This part is the upright in a steered wheel leg, and carries the wheel's bearing on one face and its gear unit on the other. From the axle, the leg's top plate begins 360 mm above and its sole plate 80 below. Two 8 mm steel side plates, 150 mm apart inside, stand along its edges. The bearing housing has a 90 mm spigot, 8 long, and a 15 mm flange with six M10 x 25 screws on a 116 circle, the first straight up. The gear unit takes four M10 screws, driven from the wheel's side, at ±58 vertically and ±54 across. A recess in its face, 128 across and 12 deep, makes room for the bearing's locknut, which reaches 16.75 behind the housing's flange. The wheel brings 2.94 kN at 115 mm outboard, 2.06 kN sideways at the ground, 325 below the axle, and up to 450 N m of drive or brake torque. 80 a year, outdoors.

Two units must bolt to one plate from opposite faces without their screws meeting. The bearing's six screws go into M10 threads in the plate; the gear unit's four pass through 11 mm holes outside that circle.

The plate is S355, laser cut to 440 x 150 mm. At 10 mm thick it takes the whole 8 mm spigot, and it uses the full 10 mm of screw left beyond the flange. The locknut stands 6.75 mm out behind it, within the gear unit's recess, so the gear unit lies flat. The central hole is 90.4 mm.

Wheel load and side force make 2,940 x 0.115 + 2,060 x 0.325 = 1,008 N m at the axle. Under the top plate, 360 mm higher, they make 2,940 x 0.115 + 2,060 x 0.685 = 1,749 N m. A bare plate of this width would see 403 MPa at the axle, even without the bore, and 700 MPa at the top, both above yield. So its long edges stay straight, for continuous welds to the side plates that carry the bending.

CAD program (CadQuery, mm):

```python
"""Leg web. About the axle, x up."""

import cadquery as cq

CLEAR = {3: 3.4, 4: 4.5, 5: 5.5, 6: 6.6, 8: 9, 10: 11, 12: 13.5}  # ISO 273 clearance holes


def grid(xs, ys):
    return [(x, y) for x in xs for y in ys]


def pair(half):
    return (-half, half)


AXLE_Z = 325
FRAME_Z = 860
PLATE = 10  # thickness of the web
SPIGOT_D = 90
HOUSING_PCD = 116
HUB_Z = 150
GEAR_HOLES = grid(pair(58), pair(54))
WEB_W = 150
WEB_FOOT = 245
YOKE = 25
YOKE_Z = FRAME_Z - HUB_Z


def cartridge_holes(body):
    """The pattern that takes a bearing housing from one side and a gear unit from the other."""
    return (
        body.pushPoints([(0, 0)])
        .hole(SPIGOT_D + 0.4)
        .polarArray(HOUSING_PCD / 2, 0, 360, 6)
        .hole(10)
        .pushPoints(GEAR_HOLES)
        .hole(CLEAR[10])
    )


bottom = WEB_FOOT - AXLE_Z
top = YOKE_Z - YOKE - AXLE_Z

web = (
    cq.Workplane("XY")
    .moveTo((bottom + top) / 2, 0)
    .rect(top - bottom, WEB_W)
    .extrude(-PLATE)
)

result = cartridge_holes(web)
```
